- Closes the magnetic circuit behind the ring magnet of a small fan motor, and carries it in the fan's hub.
- Magnet: 27.9 mm outside, 13 mm long, four poles, glued in, flush with the open end.
- Hub: plastic. Six ribs leave a 29.04 mm circle, 15.8 mm deep from the magnet's rear end to the hub's roof, where the part is glued.
- A 6 mm boss stands in the middle of that roof and must pass through. Its rounded foot spreads to 7.8 mm at the roof.
- Speed: 2,000 rpm, so it has to run true.
- Indoor air, up to 70 °C.
- Needed: 200,000 a year.

The magnet's field needs steel behind it, and the shape is a round cup, so this is a drawn part. Galvanised DX53D, 0.5 mm thick, is a deep-drawing grade and needs no plating afterwards. The commoner DX51D is meant for bending and profiling.

The outside is 29 mm, which the hub's ribs centre within 0.02 mm a side. That leaves 28 mm inside, 0.05 mm a side round the magnet for the glue. At 15.8 mm deep the cup meets the hub's roof and ends flush with the magnet.

The blank for this depth is about √(28.5² + 4 × 28.5 × 15.5) = 51 mm, or 1.8 times the cup's diameter. That is close to what one draw takes, so it is drawn in two. The corner has a 2 mm outside radius, which the draw needs, and the magnet ends below it.

A 9 mm hole pierced in the roof clears the boss's 7.8 mm foot by 0.6 mm all round.

The model, in CadQuery:

```python
"""Rotor shell, open end down. The origin is the fan's middle, 5.5 mm above the open end and the magnet's rear end."""

import cadquery as cq

WALL = 1.5
HUB_FRONT = 11.8
SHELL_D = 29
SHELL_T = 0.5
SHELL_BACK = -5.5
SHELL_HOLE_D = 9

result = (
    cq.Workplane("XY", origin=(0, 0, SHELL_BACK))
    .circle(SHELL_D / 2)
    .extrude(HUB_FRONT - WALL - SHELL_BACK)
    .faces(">Z")
    .edges()
    .fillet(4 * SHELL_T)
    .faces("<Z")
    .shell(-SHELL_T)
    .faces(">Z")
    .workplane(origin=(0, 0, 0))
    .hole(SHELL_HOLE_D)
)
```
